- Outer skin of a delivery robot's right pillar and wheel, from near the floor to about 1.1 m. Guests see it; trolleys knock it; staff wipe it with disinfectant.
- Datum: midway between the drive wheels; x left, y rearward, z from the ground.
- Inner cover: its edge ends at x −214.5. It joins at six points on x −224: (y, z) −105 and 95, 360; −12 and 138, 678; 25 and 175, 853. No screw heads should show there.
- Pillar foot: M4 thread at (−212, −167, 298). Skirt: pilot hole for a 3.5 mm screw at (−220, −126, 79).
- Pillar profiles: outer faces at x −232.
- Tyre: 165 diameter, outer face x −227.5. A knock must not press the cover onto it.
- Base plate edge: x −208, z 30 to 34.
- A scanner looks out between z 150 and 180, forward of y −147.
- Room: out to x −280. 2,000 a year.

A large visible shell with fixings on its back, 2,000 times a year, is work for a mould. I use white PC-ABS with a 3 mm wall; its resistance to the disinfectant must be tested.

Six bosses on the inside take tapping screws driven from the inner cover, so the upper part shows no heads. Only the two lower screws come from outside, in sunk wells. The rim stops at x −215.5 and leaves a 1 mm seam.

Knocks go into the frame. Four ribs, 1.4 mm thick, end 0.2 mm from the pillar profiles, so the skin soon finds support. Low down, a peg stands 0.6 mm off the base plate's edge and meets it before the skin can reach the tyre.

A raised field with a gentle bow breaks up the long side and reaches x −253. The front edge is notched for the scanner, and the bottom is relieved round the wheel. The rim has 3 degrees of draft.

The model, in CadQuery:

```python
"""Right side cover."""

import math
import cadquery as cq

WALL, SEAM = 3, 1
DRAFT, RIM_DRAFT, RIB_DRAFT = 1, 3, 0.5
GAP_X = 202  # half the load space between the pillars
SEAM_X = 215  # where black meets white
WHITE_X = SEAM_X + SEAM / 2
EDGE_R = 5
SIDE_OUTLINE = [(-128, 22, 45), (176, 22, 25), (203, 110, 300), (213, 245, 130), (124, 378, 130), (252, 1118, 35), (39, 1063, 85), (-190, 312, 250), (-164, 115, 300)]
CROWN = [(-175, 5, 205, 5, 221, 239, 224), (-180, 60, 215, 60, 221, 245, 227), (-195, 160, 228, 165, 220, 250, 228), (-205, 250, 222, 275, 220, 250, 226),
         (-205, 310, 175, 380, 219, 247, 220), (-198, 345, 160, 450, 219, 246, 217), (-190, 375, 165, 515, 219, 246, 219), (-165, 460, 178, 590, 219, 247, 219),
         (-88, 710, 212, 780, 219, 249, 219), (-6, 970, 258, 1035, 219, 250, 219), (12, 1025, 265, 1085, 218, 246, 218), (24, 1075, 271, 1130, 212, 226, 212)]
CROWN_ARCHES = 32
FIELD_OUTLINE = [(-90, 418, 15), (92, 472, 90), (197, 1048, 25), (72, 1018, 50)]
FIELD_X, FIELD_BOW_R, FIELD_BEVEL, FIELD_EDGE_R = 253, 600, 55, 8
SIDE_RIB_Z, RIB = (440, 615, 790, 960), 1.4
SIDE_SCREW_HIGH, SIDE_SCREW_LOW = (-167, 298), (-126, 79)  # y, z
WELL_D, WELL_WALL = 8.5, 2.5
BOSS_D, PILOT_D, TAPPING_CLEAR = 7, 2.8, 3.9  # for 3.5 tapping screws
WHEEL_ARCH_X, WHEEL_ARCH_Y = 231, 76
SIDE_PROP = (208.6, 95, 33)  # meets the bottom plate before a knock can press the cover onto the tyre
SPRUE_DRILL, SPRUE_CUT = 5, 0.3  # a sprue is drilled off this deep into the hidden face
SIDE_SPRUE = (FIELD_X - WALL, 40, 570)
SKIRT_Z = 27
DECK_Z = 182
SKIRT_PAD_X = 220
SLOT_Z, SLOT_END_Y = 150, -147
CLEAR = {3: 3.4, 4: 4.5, 5: 5.5, 6: 6.6}  # ISO 273 medium
LEAN, UPRIGHT_AT = 12, (8, 420)  # the middle of a pair passes through this y, z
UPRIGHT_X = 212
UPRIGHT_D = 20
TRAY_FIRST, TRAY_PITCH = 350, 175
TRAY_Z = [TRAY_FIRST + k * TRAY_PITCH for k in range(4)]  # top of each pad
COVER_SCREW_ROWS = [(TRAY_Z[0] + 10, 200), (TRAY_Z[2] - 22, 150), (TRAY_Z[3] - 22, 150)]  # z, pitch: clear of the tray brackets


def tan(degrees):
    return math.tan(math.radians(degrees))


def cos(degrees):
    return math.cos(math.radians(degrees))


def pillar_y(z):
    """The middle between a pillar's two uprights at that height."""
    return UPRIGHT_AT[0] + (z - UPRIGHT_AT[1]) * tan(LEAN)


COVER_JOINT_X = UPRIGHT_X + 12
COVER_SCREWS = [(pillar_y(z) + way * pitch / 2, z) for z, pitch in COVER_SCREW_ROWS for way in (-1, 1)]


def rounded(corners, x, inset=0):
    """A wire at x through corners (y, z, radius), counter-clockwise, drawn in by inset."""
    points, arcs = [cq.Vector(*c[:2]) for c in corners], []
    for k, (p, corner) in enumerate(zip(points, corners)):
        a, b = (p - points[k - 1]).normalized(), (points[(k + 1) % len(points)] - p).normalized()
        turn = math.atan2(a.cross(b).z, a.dot(b))
        p = p + cq.Vector(-a.y - b.y, a.x + b.x) * (inset / (1 + a.dot(b)))
        r = max(corner[2] - math.copysign(1, turn) * inset, 0.5) if len(corner) > 2 else 0
        run = r * math.tan(abs(turn) / 2)
        arcs.append((r, p - a * run, p + (b - a).normalized() * (r / math.cos(turn / 2) - r), p + b * run))
    outline = cq.Workplane("YZ", origin=(x, 0, 0)).moveTo(arcs[-1][3].x, arcs[-1][3].y)
    for r, start, middle, end in arcs:
        outline = outline.lineTo(start.x, start.y)
        if r:
            outline = outline.threePointArc((middle.x, middle.y), (end.x, end.y))
    return outline.close().val()


def oblong(width, height, y, z):
    return [(y + a * width / 2, z + b * height / 2) for a, b in ((-1, -1), (1, -1), (1, 1), (-1, 1))]


def drafted(corners, start, end, inset=0, draft=DRAFT):
    """A prism over the outline that narrows from start to end."""
    return cq.Solid.makeLoft([rounded(corners, x, inset + abs(x - start) * tan(draft)) for x in (start, end)], True)


def peg(point, way, d, length, draft=DRAFT):
    """A round of diameter d at the point, that widens along the way."""
    return cq.Solid.makeCone(d / 2, d / 2 + length * tan(draft), length, cq.Vector(point), cq.Vector(way))


def well(point, way, length, bore):
    """A sunk screw seat that bears at the point: its outside, and the hole through it."""
    point, way = cq.Vector(point), cq.Vector(way)
    seat = point + way * WELL_WALL
    return peg(point, way, WELL_D + 2 * WELL_WALL, length), peg(seat, way, WELL_D, length).fuse(peg(point - way * 0.5, way, bore, WALL + 1))


def sprue_mark(point, out):
    """What the drill leaves where it takes a sprue off."""
    out, r = cq.Vector(out), SPRUE_DRILL / 2
    floor = cq.Vector(point) - out * SPRUE_CUT
    return cq.Solid.makeCylinder(r, 2, floor, out).fuse(cq.Solid.makeCone(r, 0, r / tan(118 / 2), floor, out * -1))


def even(rows, count):
    """Rows at even steps, on curves through the given ones that never overshoot."""
    steps = [math.dist(a, b) for a, b in zip(rows, rows[1:])]
    rates = [[(v - u) / h for u, v in zip(a, b)] for a, b, h in zip(rows, rows[1:], steps)]
    slopes = [rates[0], *([2 * p * q / (p + q) if p * q > 0 else 0 for p, q in zip(a, b)] for a, b in zip(rates, rates[1:])), rates[-1]]
    for i in range(count):
        s, k = i * sum(steps) / (count - 1), 0
        while k < len(steps) - 1 and s > steps[k]:
            s, k = s - steps[k], k + 1
        t, h = s / steps[k], steps[k]
        yield [(1 + 2 * t) * (1 - t) ** 2 * a + t * (1 - t) ** 2 * h * p + t * t * (3 - 2 * t) * b + t * t * (t - 1) * h * q
               for a, b, p, q in zip(rows[k], rows[k + 1], slopes[k], slopes[k + 1])]


def past(inset):
    """How far a shell's room runs on beyond its open side."""
    return 2 if inset else 0


def crown(inset):
    arches = []
    for y0, z0, y1, z1, front, top, rear in even(CROWN, CROWN_ARCHES):
        high = top + (2 * top - front - rear) / 6 - inset
        ring = [(0, front - 1.1 * inset), (0.22, high), (0.78, high), (1, rear - 1.1 * inset), (1, GAP_X - 10), (0, GAP_X - 10)]
        points = [cq.Vector(x, y0 + (y1 - y0) * u, z0 + (z1 - z0) * u) for u, x in ring]
        lines = [cq.Edge.makeLine(p, q) for p, q in zip(points[3:], points[4:] + points[:1])]
        arches.append(cq.Wire.assembleEdges([cq.Edge.makeBezier(points[:4]), *lines]))
    return cq.Solid.makeLoft(arches)


def field(inset):
    """The raised field of a side cover: a flatter bow along the pillar, bevelled all round."""
    deep = 30 - inset
    axis = cq.Plane(origin=(FIELD_X - FIELD_BOW_R, pillar_y(0), 0), xDir=(-1, 0, 0), normal=(0, tan(LEAN), 1))
    bow = cq.Workplane(axis).circle(FIELD_BOW_R - inset).extrude(1300)
    raised = drafted(FIELD_OUTLINE, FIELD_X - inset - deep, FIELD_X - inset + 1, inset / cos(FIELD_BEVEL) - (deep + inset) * tan(FIELD_BEVEL), FIELD_BEVEL)
    return cq.Workplane(obj=raised).intersect(bow).faces(">X").edges().fillet(FIELD_EDGE_R - inset)


def side_body(inset=0):
    slot = [(-220, SLOT_Z), (SLOT_END_Y, SLOT_Z, 6), (SLOT_END_Y, DECK_Z - 2, 6), (-220, DECK_Z - 2)]
    return (
        cq.Workplane(obj=drafted(SIDE_OUTLINE, WHITE_X - past(inset), 260, inset, RIM_DRAFT))
        .intersect(crown(inset))
        .faces(">X").edges().fillet(EDGE_R - inset)
        .union(field(inset))
        .cut(drafted(slot, 210, 260, -inset, -RIM_DRAFT))  # the end of the lidar slot
    )


def side_wells():
    return [well((UPRIGHT_X, *SIDE_SCREW_HIGH), (1, 0, 0), 35, CLEAR[4]), well((SKIRT_PAD_X, *SIDE_SCREW_LOW), (1, 0, 0), 30, TAPPING_CLEAR)]


def wheel_arch():
    return drafted(oblong(2 * WHEEL_ARCH_Y, 24, 0, SKIRT_Z), GAP_X, WHEEL_ARCH_X, 0, 5)


def make_left_side_cover():
    outsides, holes = zip(*side_wells())
    bosses = [peg((COVER_JOINT_X, y, z), (1, 0, 0), BOSS_D, 30, RIB_DRAFT).cut(peg((COVER_JOINT_X, y, z), (1, 0, 0), PILOT_D, 30, -RIB_DRAFT))
              for y, z in COVER_SCREWS]
    ribs = [drafted(oblong(500, RIB, 50, z), UPRIGHT_X + UPRIGHT_D + 0.2, 260, 0, -RIB_DRAFT) for z in SIDE_RIB_Z]
    room = side_body(WALL).cut(cq.Workplane().newObject([*outsides, *bosses, *ribs]))
    return (
        side_body()
        .cut(room)
        .union(peg((UPRIGHT_X, *SIDE_SCREW_HIGH), (1, 0, 0), WELL_D + 2 * WELL_WALL - 1, 5))  # this seat reaches past the rim to the pillar foot
        .union(peg(SIDE_PROP, (1, 0, 0), WALL, 40, RIB_DRAFT).intersect(crown(WALL / 2)))
        .cut(cq.Workplane().newObject([*holes, wheel_arch(), sprue_mark(SIDE_SPRUE, (-1, 0, 0))]))
    )


result = make_left_side_cover().mirror("YZ")
```
